A pocket in the side of a robot's cast frame holds its electronics, and this part closes it to IP67 and carries one of the boards. Take the middle of the board's row of six push-buttons as datum, x to the right and z up. The buttons stand 18 mm apart along z and must be pressed from outside, but not by a knock. The board is 56 × 136 mm, with M3 holes at x ±22, z ±62.

The frame's flat joint face spans x −165 to 52 and z −109 to 165, round an opening of about 174 × 220 mm. It has M6 threads at (−153, −50), (39, −95), (40, 60), (24, 153), (−123, 153) and (−153, 60), and a 1 mm gasket lies on it. A spare M20×1.5 cable port is wanted at (0, 117). The yearly need is 1,500.

Bosses, a raised guard and an uneven outline in one piece call for a casting. At 1,500 a year I sand-cast it in A356 round one core, then skim the joint face and drill it.

The cover stands 24 mm off the joint with a 6 mm front wall, which leaves 18 mm of depth inside. Four bosses, 7 mm high, carry the board. Their M3 threads are blind, so no water gets in along the screws.

A slot about 27 mm wide and 120 mm long clears all six buttons, whose outer two are 90 mm apart. A rim stands 4 mm proud round it, so that a flat object leaning on the cover can't press them. The slot alone would let water in, so a membrane must be glued behind it, and the spare port needs a sealed plug while it has no cable.

The M6 heads sit in counterbores 8 mm deep, 2 mm below the surface, with 16 mm of metal under them. At the screw at (40, 60) an inside wall at x 34 would leave only 1.6 mm to the counterbore, and a core that sits off by that much would let water in. So the wall there stands at x 32, which leaves 3.5 mm, and still clears the board's edge by 3 mm. The model below lacks the membrane and the plug. A boss inside gives the spare port its length of thread.

The model, in build123d:

```python
"""Board cover, in the frame's coordinates: the middle of the buttons lies at x = -140, z = 495, the joint face at y = -243, and the outside faces -y."""

import math
from collections import namedtuple
from build123d import *

X, Y, Z = Vector(1, 0, 0), Vector(0, 1, 0), Vector(0, 0, 1)
STOCK = 3  # on the milled faces of castings
LEAD = 0.8  # lead-in chamfers
PITCH = {3: 0.5, 4: 0.7, 5: 0.8, 6: 1, 8: 1.25, 10: 1.5, 12: 1.75, 16: 2, 20: 2.5, 24: 3}
CLEAR = {3: 3.4, 4: 4.5, 5: 5.5, 6: 6.6, 8: 9, 10: 11, 12: 13.5, 16: 17.5, 20: 22, 24: 26}
UPRIGHT_OUT = -240
BOARD_COVER = [(-305, 432, 20), (-150, 386, 60), (-88, 386, 12), (-88, 560, 200), (-104, 660, 14), (-272, 660, 14), (-305, 560, 200)]
BOARD_COVER_Y, BOARD_COVER_H = UPRIGHT_OUT - 3, 24
BOARD_COVER_SCREWS = [(-293, 445), (-101, 400), (-100, 555), (-116, 648), (-263, 648), (-293, 555)]
BUTTONS_X, BUTTONS_Z, BUTTON_PITCH, SPARE_PORT_Z = -140, 495, 18, 612
BRAKE_BOARD_HOLES = (44, 124)
BRAKE_BOSS_H = 7


def side(y):
    """Sketch plane (x, z)."""
    return Plane.XZ.offset(-y)


def facing(at, way, turn=0):
    """A place whose z points along way."""
    return Plane(at, x_dir=Y if abs(Vector(way).X) > 0.999 else X - Vector(way) * Vector(way).X, z_dir=way).location * Rot(0, 0, turn)


def on_plane(plane, points):
    return [plane.from_local_coords(p) for p in points]


def corners(size, about=(0, 0)):
    return [(about[0] + u * size[0] / 2, about[1] + v * size[1] / 2) for u, v in ((-1, -1), (1, -1), (1, 1), (-1, 1))]


def rounded(points):
    """The outline of a polygon whose corners (u, v, radius) are rounded."""
    if sum(a[0] * b[1] - a[1] * b[0] for a, b in zip(points, [*points[1:], points[0]])) < 0:
        points = points[::-1]
    circles = []
    for k, point in enumerate(points):
        before, here, after = (Vector(*p[:2]) for p in (points[k - 1], point, points[(k + 1) % len(points)]))
        a, b, r = (before - here).normalized(), (after - here).normalized(), point[2] if len(point) > 2 else 0
        centre = here + (a + b) * (r / a.cross(b).length) if r else here
        circles.append((centre.X, centre.Y, math.copysign(r, -a.cross(b).Z)))
    return circles


def sketch(outline, grow=0):
    """The face inside an outline, grown all round."""
    circles = [(Vector(u, v), r + grow if r else 0) for u, v, r in outline]
    if len(circles) == 1:
        return Face(Wire.make_circle(circles[0][1], Plane(circles[0][0])))
    pairs = list(zip(circles, [*circles[1:], circles[0]]))
    normals = [math.atan2((b - a).Y, (b - a).X) - math.acos((p - q) / (b - a).length) for (a, p), (b, q) in pairs]
    edges = []
    for k, ((a, p), (b, q)) in enumerate(pairs):
        sweep = (normals[k] - normals[k - 1]) % math.copysign(math.tau, p)
        first, middle, last = (Vector(math.cos(t), math.sin(t)) for t in (normals[k - 1], normals[k - 1] + sweep / 2, normals[k]))
        if p:
            edges.append(Edge.make_three_point_arc(a + first * p, a + middle * p, a + last * p))
        edges.append(Edge.make_line(a + last * p, b + last * q))
    return Face(Wire(edges))


def lofted(plane, *layers):
    """A body through layers (height, face, radius of the edge there)."""
    solid = Solid.make_loft([plane(layer[0]) * layer[1].outer_wire() for layer in layers], ruled=True)
    for height, _, *radius in layers:
        if radius and radius[0]:
            rim = [e for e in solid.edges() if all(abs(plane(height).to_local_coords(e @ t).Z) < 1e-4 for t in (0, 0.5, 1))]
            solid = solid.fillet(radius[0], rim)
    return solid


def pad(plane, outline, start, end, draft=0, edge=0, grow=0):
    """An outline drawn from start to end, narrowing by its draft, with a rounded edge at the end."""
    return lofted(plane, (start, sketch(outline, grow)), (end, sketch(outline, grow - abs(end - start) * math.tan(math.radians(draft))), edge))


def section(profile):
    """The half section (r, z, radius) of a round piece."""
    return Plane.XZ * sketch(rounded(profile))


def spun(profile, at=(0, 0, 0), way=Z, turn=0):
    return facing(at, way, turn) * Solid.revolve(section(profile), 360, Axis.Z)


Faced = namedtuple("Faced", "at way d inner stock", defaults=[0, STOCK])  # a round face
Skimmed = namedtuple("Skimmed", "plane way outline grow width")  # a joint face, as a band inside an outline
Pocket = namedtuple("Pocket", "plane way outline depth")  # the plane is its floor
Bore = namedtuple("Bore", "at way d depth cored fit", defaults=[0, True])
PinBore = namedtuple("PinBore", "at way d depth")  # deep: drilled, and ground to H7
LeadIn = namedtuple("LeadIn", "at way d")  # on the far end of a bore
Spigot = namedtuple("Spigot", "at way d depth outer ground fit", defaults=[False, True])
Journal = namedtuple("Journal", "at way d depth outer")  # far down a shaft: roughed by a disc cutter, and ground
Rebate = namedtuple("Rebate", "plane way outline depth")  # round the inner edge of a joint face; the plane is its floor
Ledge = namedtuple("Ledge", "plane way outline depth")  # a seat under an overhang, for a disc cutter as large as its corners
Groove = namedtuple("Groove", "at way d depth outer")  # in a joint face, for an O-ring
BackFace = namedtuple("BackFace", "at way inner outer")  # the seat of screw heads behind a flange
Spot = namedtuple("Spot", "at way d above")  # a spot face or counterbore; at is its floor
Drilled = namedtuple("Drilled", "at way d depth")
Tapped = namedtuple("Tapped", "at way m depth pitch", defaults=[None])
ROUGH_SKIN = 4  # a hole starts so far before its face, which may be cast and sloping


def tap_drill(hole):
    """Diameter and depth of the hole under a thread."""
    pitch = hole.pitch or PITCH[hole.m]
    return round(hole.m - pitch + 0.001, 1), hole.depth + 2.5 * pitch


def ream_drill(hole):
    return round(hole.d - (0.3 if hole.d <= 13 else 0.5), 1), hole.depth + hole.deeper


def drill_point(d):
    return d / 2 / math.tan(math.radians(59))


def cutters(cut):
    """The solids that a feature takes away."""
    if isinstance(cut, Skimmed):
        return [Solid.extrude(cut.plane * sketch(cut.outline, cut.grow), cut.way * -(STOCK + 1))]
    if isinstance(cut, (Pocket, Rebate, Ledge)):
        return [Solid.extrude(cut.plane * sketch(cut.outline), cut.way * -cut.depth)]
    if isinstance(cut, Faced):
        profile = [(cut.inner / 2, -cut.stock - 1), (cut.d / 2, -cut.stock - 1), (cut.d / 2, 0), (cut.inner / 2, 0)]
    elif isinstance(cut, Bore):
        mouth = [(cut.d / 2 + LEAD, 0), (cut.d / 2, LEAD)] if cut.fit else [(cut.d / 2, 0)]
        profile = [(0, 0), *mouth, (cut.d / 2, cut.depth), (0, cut.depth)]
    elif isinstance(cut, Spigot) and cut.fit:
        profile = [(cut.d / 2 - LEAD, 0), (cut.outer / 2, 0), (cut.outer / 2, cut.depth), (cut.d / 2, cut.depth), (cut.d / 2, LEAD)]
    elif isinstance(cut, PinBore):
        profile = [(0, 0), (cut.d / 2 + LEAD, 0), (cut.d / 2, LEAD), (cut.d / 2, cut.depth), (0, cut.depth)]
    elif isinstance(cut, (Spigot, Journal, Groove)):
        profile = [(cut.d / 2, 0), (cut.outer / 2, 0), (cut.outer / 2, cut.depth), (cut.d / 2, cut.depth)]
    elif isinstance(cut, LeadIn):
        profile = [(0, 0), (cut.d / 2 + LEAD, 0), (cut.d / 2 - LEAD, 2 * LEAD), (0, 2 * LEAD)]
    elif isinstance(cut, BackFace):
        profile = [(cut.inner / 2, 0), (cut.outer / 2, 0), (cut.outer / 2, 8), (cut.inner / 2, 8)]
    elif isinstance(cut, Spot):
        profile = [(0, -cut.above), (cut.d / 2, -cut.above), (cut.d / 2, 0), (0, 0)]
    elif isinstance(cut, Drilled):
        profile = [(0, -ROUGH_SKIN), (cut.d / 2, -ROUGH_SKIN), (cut.d / 2, cut.depth), (0, cut.depth + drill_point(cut.d))]
    else:
        d, (core, deep) = (cut.m, tap_drill(cut)) if isinstance(cut, Tapped) else (cut.d, ream_drill(cut))
        profile = [(0, -ROUGH_SKIN), (d / 2, -ROUGH_SKIN), (d / 2, cut.depth), (core / 2, cut.depth), (core / 2, deep), (0, deep + drill_point(core))]
    return [spun(list(dict.fromkeys(profile)), point, cut.way, 10) for point in cut.at]


def machine(builder, *cuts):
    """Cuts features into the part that is being built, those that lie apart at once, and notes them for its programs."""
    left = [(solid, solid.bounding_box(optimal=False)) for cut in cuts for solid in cutters(cut)]
    while left:
        now, later = [], []
        for solid, box in left:
            (later if any(box.overlaps(other, 0.1) for _, other in now) else now).append((solid, box))
        add([solid for solid, _ in now], mode=Mode.SUBTRACT, clean=False)
        left = later
    builder.cuts = [*cuts]


def finished(builder, **notes):
    """The piece, with the notes for its programs, or a bought one with its catalogue entry."""
    piece = builder.part
    piece.notes = {"cuts": builder.cuts} | notes
    return piece


PLUG_M, PLUG_PITCH = 20, 1.5  # thread of the spare cable port
BUTTON_SLOT, BOARD_COVER_TOP = [(BUTTONS_X, BUTTONS_Z + way * 2.6 * BUTTON_PITCH, 14) for way in (-1, 1)], BOARD_COVER_Y - BOARD_COVER_H
BOARD_COVER_INSIDE, BRAKE_BOSSES = BOARD_COVER_TOP + 6, corners(BRAKE_BOARD_HOLES, (BUTTONS_X, BUTTONS_Z))
SPARE_PORT = Vector(BUTTONS_X, BOARD_COVER_TOP + 1, SPARE_PORT_Z)


def board_cover_skin():
    with BuildPart() as cover:
        add(pad(side, rounded(BOARD_COVER), BOARD_COVER_Y + STOCK, BOARD_COVER_TOP, 5, 7))
        add(pad(side, BUTTON_SLOT, BOARD_COVER_TOP + 1, BOARD_COVER_TOP - 4, 8, 2, grow=7))  # guards the brake buttons
    return cover.part


def board_cover_room():
    with BuildPart() as room:
        add(pad(side, rounded([(-280, 452, 15), (-160, 408, 40), (-108, 418, 6), (-108, 577, 20), (-126, 636, 15), (-254, 636, 15), (-280, 555, 40)]), BOARD_COVER_Y + STOCK, BOARD_COVER_INSIDE, 3, 3))  # the wall at x = -108 keeps clear of a screw's counterbore
        add([pad(side, [(*at, 5)], BOARD_COVER_INSIDE, BOARD_COVER_INSIDE + BRAKE_BOSS_H + 2, 12) for at in BRAKE_BOSSES], mode=Mode.SUBTRACT)
        add(pad(side, [(BUTTONS_X, SPARE_PORT_Z, 16)], BOARD_COVER_INSIDE, BOARD_COVER_TOP + 15, 5), mode=Mode.SUBTRACT)
        add(pad(side, BUTTON_SLOT, BOARD_COVER_TOP + 7, BOARD_COVER_TOP - 5, 3))
    return room.part


bosses = on_plane(side(BOARD_COVER_INSIDE + BRAKE_BOSS_H), BRAKE_BOSSES)
with BuildPart() as cover:
    add(board_cover_skin())
    add(board_cover_room(), mode=Mode.SUBTRACT)
    machine(cover, Skimmed(side(BOARD_COVER_Y), -Y, rounded(BOARD_COVER), 2, 40),
            Drilled(on_plane(side(BOARD_COVER_Y), BOARD_COVER_SCREWS), -Y, CLEAR[6], BOARD_COVER_H + 1),
            Spot(on_plane(side(BOARD_COVER_Y - 16), BOARD_COVER_SCREWS), Y, 11, 9),
            Spot(bosses, -Y, 11, 3), Tapped(bosses, -Y, 3, 7.5),
            Spot([SPARE_PORT], Y, 28, 3), Tapped([SPARE_PORT], Y, PLUG_M, 18, PLUG_PITCH))

result = finished(cover)
```
